- Rear skin of an indoor robot, from z 30 to 153. Datum: floor at the robot's middle; x forward, y left.
- Outline at the top: sides y ±300, corners R130, end bowed R1200 to x −452.5; side skins join at x −246, their edges leaning 0.6° forward toward the top.
- Floor plate below: M4 at (−315, ±276) and (−424, ±100); a Ø8 hole at (−438, 0) takes the gate's stub.
- Dark panel in the end: half-width 153 at z 62, 184 at z 129.
- Corner lamps above z 129, from 66 outside each corner's diagonal to the panel.
- Battery door's opening, right side: 130 x 86, R8, centre x −260, z 94; the door leaves 1.2 all round.
- Stop button's cup, cemented behind the skin: mouth Ø38, right corner's diagonal, z 86.
- Bumper rail, up to z 47: M4 at z 38.5, at x −305 on both sides and y ±55, ±122; Ø3 lead at y −80, z 37.5, through a Ø4 hole.
- Bumper knocks pass through it; 75 N works the switch.
- 1,000 a year.

The shape is a bowed wall with rounded corners and several openings, and 1,000 a year pays for a mould. ABS with a 3.5 mm wall takes knocks from the bumper.

It is moulded upright, so the faces lean 1°. The two ends at the side skins are up to 123 mm high, and would drag in the mould if they stood upright. They lean 0.6°, parallel to the side skins' edges, which brings them 1.3 mm further forward at the top than at the foot. The panel's dip and the lamps' notches are open at the top and need no slide. The battery door's opening does need one. The holes for the stop button, the bumper's screws and its lead point in several directions. At this volume they are drilled, which saves more slides.

A flange at the foot, 7 mm wide with the wall, stands on the floor plate and widens to pads at the four screws. Another pad at the rear takes the gate. Below z 47 the face steps in 2.5 mm, so the bumper's rail lies in a band of its own. Two ribs, up to z 70, back the dark panel's lower corners.

The part in build123d (millimetres):

```python
"""Rear shell."""

import functools
import math
from build123d import *

LENGTH = 925
WIDTH = 620
CHASSIS = 230
BUMPER_OUT = 10
NOSE_X, SIDE_Y = LENGTH / 2 - BUMPER_OUT, WIDTH / 2 - BUMPER_OUT
BOW_R, CORNER_R = 1200, 130
CORNER_Y = SIDE_Y - CORNER_R
BOW_ANGLE = math.asin(CORNER_Y / (BOW_R - CORNER_R))
CORNER_X = NOSE_X - BOW_R + (BOW_R - CORNER_R) * math.cos(BOW_ANGLE)
SIDES = (-1, 1)
CORNERS = ((1, -1), (-1, 1), (1, 1), (-1, -1))
BASE_TOP = 30
BAND_TOP, BAND_IN, SKIRT_TOP = 47, 2.5, 153
SKIRT_WALL, PANEL_WALL, DRAFT, SEAM = 3.5, 3, 1, 0.5
SKIRT_FLANGE, SKIRT_BEVEL, BAND_BEVEL = 12, 2, 3
ARCH_R, REAR_SEAM_X = 93, -246
NOSE_Z, NOSE_FOOT_Y, NOSE_TOP_Y, LIGHT_Z = 62, 153, 184, 129
NOTCH = [(-88, SKIRT_TOP), (-66, LIGHT_Z), (81, LIGHT_Z), (81, SKIRT_TOP)]  # seen square to a corner
PANEL_RIB_Y, PANEL_RIB_TOP = 135, 70  # ribs of the shells that back the panels
HATCH_X = -260
HATCH_Z = 94
HATCH_SIZE = (130, 86)
BUMPER_Z = 37.5
BUMPER_LEAD_Y = 80
RAIL_SCREW_X = (160, 305)
RAIL_SCREW_Y = (55, 122)
RAIL_SCREW_Z = 38.5
STOP_Z = 86
CUP_D = 38
SHELL_SCREWS = {"front": [(172, 276), (280, 276), (424, 100)], "side": [(-125, 276), (-185, 276)], "rear": [(-315, 276), (-424, 100)]}
SHELL_GATES = {"front": (438, 0), "rear": (-438, 0), "right": (-155, -285.5), "left": (-155, 285.5)}
GATE_PAD = (10, 20)
WHEEL_D = 166
AXLE_Z = WHEEL_D / 2
ROCKER_Y = 236
CLEARANCE = {3: 3.4, 4: 4.5, 5: 5.5, 6: 6.6, 8: 9, 10: 11}
UP = (0, 0, 1)
AHEAD = (1, 0, 0)
HIGH = (Align.CENTER, Align.CENTER, Align.MAX)


def slope(angle):
    return math.tan(math.radians(angle))


def at(x, y, z, way=UP, across=None):
    """A place whose z points along way."""
    return Plane((x, y, z), x_dir=across or ((0, 1, 0) if abs(way[0]) > 0.9 else AHEAD), z_dir=way).location


def level(points, z, way=UP):
    return [at(x, y, z, way) for x, y in points]


def both_sides(points):
    return [(x, y * s) for x, y in points for s in SIDES]


def outline(*corners):
    """A face through corners (x, y) or (x, y, radius)."""
    with BuildSketch() as face:
        Polygon(*[c[:2] for c in corners], align=None)
        for c in corners:
            if len(c) > 2:
                fillet(face.vertices().sort_by_distance((c[0], c[1], 0))[0], c[2])
    return face.sketch


def oblong(length, width, radius, centre=(0, 0)):
    with BuildSketch() as face:
        with Locations(centre):
            RectangleRounded(length, width, radius)
    return face.sketch


def half_section(profile):
    """The points (radius, z) of a turned profile given as (diameter, z) or (diameter, z, chamfer)."""
    corners, points = [Vector(p[0] / 2, p[1]) for p in profile], []
    for k, (p, corner) in enumerate(zip(profile, corners)):
        beside = [corners[k - 1], corners[(k + 1) % len(corners)]]
        points += [corner + (other - corner).normalized() * p[2] for other in beside] if len(p) > 2 else [corner]
    return [(round(p.X, 4), round(p.Y, 4)) for p in points]


def turn(profile, mode=Mode.ADD):
    revolve(Plane.XZ * outline(*half_section(profile)), Axis.Z, mode=mode)


def block(x, y, z, mode=Mode.ADD):
    with Locations((sum(x) / 2, sum(y) / 2, sum(z) / 2)):
        Box(abs(x[1] - x[0]), abs(y[1] - y[0]), abs(z[1] - z[0]), mode=mode)


def drill(d, places, depth):
    """Plain holes into the faces at places."""
    with Locations(*places):
        Cylinder(d / 2, depth, align=HIGH, mode=Mode.SUBTRACT)


def plan(out=0):
    """The body's outline, out beyond the skirt's top edge."""
    r = CORNER_R + out
    x, y = CORNER_X + r * math.cos(BOW_ANGLE), CORNER_Y + r * math.sin(BOW_ANGLE)
    with BuildSketch() as face:
        with BuildLine():
            for s in SIDES:
                Line((-CORNER_X * s, -(SIDE_Y + out) * s), (CORNER_X * s, -(SIDE_Y + out) * s))
                RadiusArc((CORNER_X * s, -(SIDE_Y + out) * s), (x * s, -y * s), -r)
                RadiusArc((x * s, -y * s), (x * s, y * s), -BOW_R - out)
                RadiusArc((x * s, y * s), (CORNER_X * s, (SIDE_Y + out) * s), -r)
        make_face()
    return face.sketch


def bow_x(y, out):
    return NOSE_X - BOW_R + math.sqrt((BOW_R + out) ** 2 - y**2)


def stack(*rows, mode=Mode.ADD):
    """A body with straight flanks through rows of (outline, z)."""
    loft([Pos(0, 0, z) * face for face, z in rows], ruled=True, mode=mode)


@functools.cache
def drum(out=0, z0=0, z1=200):
    """The room inside the skirt's drafted face, moved out."""
    with BuildPart() as body:
        stack(*[(plan(out - (SKIRT_TOP - z) * slope(DRAFT)), z) for z in (z0, z1)])
    return body.part


def corner_plane(a=1, b=-1, radius=0):
    """A plane square to a corner's diagonal, radius out from the corner's centre; its y is the height."""
    way = Vector(a, b).normalized()
    return Plane(Vector(a * CORNER_X, b * CORNER_Y) + way * radius, x_dir=(-way.Y, way.X, 0), z_dir=way)


def corner_prism(corners, grow=0, a=1, b=-1, draft=0, length=90):
    with BuildSketch() as face:
        add(outline(*[(-a * b * c[0], *c[1:]) for c in corners]))
        if grow:
            offset(amount=grow, kind=Kind.INTERSECTION)
    with BuildPart() as prism:
        extrude(corner_plane(a, b, 85 if draft else 60) * face.sketch, 50 if draft else length, taper=draft)
    return prism.part


def nose_outline(grow=0):
    """The dip of the skirt between the lights."""
    half = [(NOSE_FOOT_Y + grow, NOSE_Z - grow, 14 + grow), (NOSE_TOP_Y + grow, LIGHT_Z - grow, 20 - grow), (NOSE_TOP_Y + 30, LIGHT_Z - grow), (NOSE_TOP_Y + 30, SKIRT_TOP + 10)]
    return outline(*half, *[(-y, *rest) for y, *rest in half[::-1]])


def arch_cutter(side):
    """A wheel's arch, with the bevel of its edge."""
    face = SIDE_Y - (SKIRT_TOP - AXLE_Z) * slope(DRAFT) - ROCKER_Y
    with BuildPart() as cutter:
        turn([(0, 0), (2 * ARCH_R, 0), (2 * ARCH_R, face - 1.5), (2 * ARCH_R + 10, face + 3.5), (2 * ARCH_R + 10, 200), (0, 200)])
    return at(0, side * ROCKER_Y, AXLE_Z, (0, side, 0)) * cutter.part


def hatch_cutter(grow=0):
    with BuildPart() as cutter:
        extrude(Plane.XZ.offset(SIDE_Y - 30) * oblong(HATCH_SIZE[0] + 2 * grow, HATCH_SIZE[1] + 2 * grow, 8 + grow, (HATCH_X, HATCH_Z)), 160)
    return cutter.part


@functools.cache
def skirt_body(bevel=0):
    """The room inside the skirt's face, with the bevel above the bumper's band and one at the top."""
    rows = [(BASE_TOP, BAND_IN), (BAND_TOP, BAND_IN), (BAND_TOP + BAND_BEVEL, 0), *[(SKIRT_TOP - bevel, 0)] * bool(bevel), (SKIRT_TOP, bevel)]
    with BuildPart() as body:
        stack(*[(plan(-(SKIRT_TOP - z) * slope(DRAFT) - inset), z) for z, inset in rows])
    return body.part


@functools.cache
def skirt_room():
    with BuildPart() as room:
        add(drum(-SKIRT_WALL, BAND_TOP + SKIRT_WALL, 200))
        add(drum(-BAND_IN - SKIRT_WALL, BASE_TOP + SKIRT_WALL, BAND_TOP + SKIRT_WALL))
    return room.part


def light_notch(end=110):
    """The skirt's notch for a light, which runs on into the dip of the panel."""
    return [(NOTCH[0][0] - 11, SKIRT_TOP + 12), (*NOTCH[1], 8), (end, LIGHT_Z), (end, SKIRT_TOP + 12)]


def bevel_strip(end=110):
    return [(NOTCH[1][0] + 4, LIGHT_Z - SKIRT_BEVEL), (end, LIGHT_Z - SKIRT_BEVEL), (end, LIGHT_Z + 1), (NOTCH[1][0] + 1, LIGHT_Z + 1)]


def notch_bevel(a, b):
    """What the bevel takes off the skirt's edge under a light."""
    with BuildPart() as wedge:
        add(corner_prism(bevel_strip(), 0, a, b))
        stack(*[(plan(-(SKIRT_TOP - z) * slope(DRAFT) - inset), z) for z, inset in ((LIGHT_Z - SKIRT_BEVEL - 1, -1), (LIGHT_Z + 1, SKIRT_BEVEL + 1))], mode=Mode.SUBTRACT)
    return wedge.part


@functools.cache
def skirt():
    """The silver band round the body, from which the four shells are cut."""
    screws = both_sides(sum(SHELL_SCREWS.values(), []))
    with BuildSketch() as floor_opening:
        add(plan(-SKIRT_FLANGE))
        for x, y in screws:
            with Locations((x, y)):
                RectangleRounded(*((36, 20) if abs(y) < CORNER_Y else (20, 36)), 6, mode=Mode.SUBTRACT)
        for x, y in SHELL_GATES.values():
            with Locations((x, y)):
                RectangleRounded(*GATE_PAD, 2, rotation=90 * (abs(y) > CORNER_Y), mode=Mode.SUBTRACT)
    with BuildPart() as band:
        add(skirt_body(SKIRT_BEVEL))
        add(skirt_room(), mode=Mode.SUBTRACT)
        extrude(Pos(0, 0, BASE_TOP) * floor_opening.sketch, SKIRT_WALL, mode=Mode.SUBTRACT)
        for a, b in CORNERS:
            add(corner_prism(light_notch(), 0, a, b), mode=Mode.SUBTRACT)
            add(notch_bevel(a, b), mode=Mode.SUBTRACT)
        for s in SIDES:
            extrude(Plane.YZ.offset(s * (NOSE_X - 45)) * nose_outline(), s * 60, mode=Mode.SUBTRACT)
            add(arch_cutter(s), mode=Mode.SUBTRACT)
        add(hatch_cutter(), mode=Mode.SUBTRACT)
        with BuildPart():
            with BuildSketch(Plane.XY.offset(BASE_TOP + 3)), GridLocations(2 * bow_x(PANEL_RIB_Y, -8.9), 2 * PANEL_RIB_Y, 2, 2):
                Rectangle(8, 2.4)
            extrude(amount=PANEL_RIB_TOP - BASE_TOP - 3, taper=0.6)
            add(drum(-PANEL_WALL), mode=Mode.INTERSECT)
        drill(CLEARANCE[4], level(screws, BASE_TOP + SKIRT_WALL), SKIRT_WALL)
    return band.part


def shell(x, y):
    with BuildPart() as piece:
        add(skirt())
        block(x, y, (0, CHASSIS), Mode.INTERSECT)
    return piece.part


def stop_place(a=1, b=1):
    """Where a stop button's axis leaves the skirt."""
    return corner_plane(a, b, CORNER_R - (SKIRT_TOP - STOP_Z) * slope(DRAFT)).location * Pos(0, STOP_Z, 0)


def rail_screws(end):
    """Places on the inner face of the bumper's band, which point into the body."""
    out = -BAND_IN - SKIRT_WALL - (SKIRT_TOP - RAIL_SCREW_Z) * slope(DRAFT)
    sides = [(x, s * (SIDE_Y + out), 0, s) for x in RAIL_SCREW_X for s in SIDES]
    bow = [(bow_x(y, out), s * y, math.sqrt(1 - (y / (BOW_R + out)) ** 2), s * y / (BOW_R + out)) for y in RAIL_SCREW_Y for s in SIDES]
    return [at(end * x, y, RAIL_SCREW_Z, (-end * u, -v, slope(DRAFT)), (v, -end * u, 0)) for x, y, u, v in sides + bow]


def rail_holes(end):
    drill(CLEARANCE[4], [p * Pos(0, 0, 0.5) for p in rail_screws(end)], SKIRT_WALL + 1)


def bumper_lead(end):
    return at(end * (NOSE_X - 6), end * BUMPER_LEAD_Y, BUMPER_Z, (end, 0, 0))


REAR_SEAM = Plane((REAR_SEAM_X - SEAM, 0, BASE_TOP), z_dir=(-1, 0, slope(0.6)))  # drafted, parallel to the side skins' edges


def rear_blank():
    with BuildPart() as piece:
        add(shell((-LENGTH, REAR_SEAM_X + 1), (-WIDTH, WIDTH)))
        split(bisect_by=REAR_SEAM)
    return piece.part


with BuildPart() as rear:
    add(rear_blank())
    drill(CUP_D, [stop_place(-1, -1) * Pos(0, 0, 1)], 8)
    rail_holes(-1)
    drill(4, [bumper_lead(-1)], 9)

result = rear.part
```
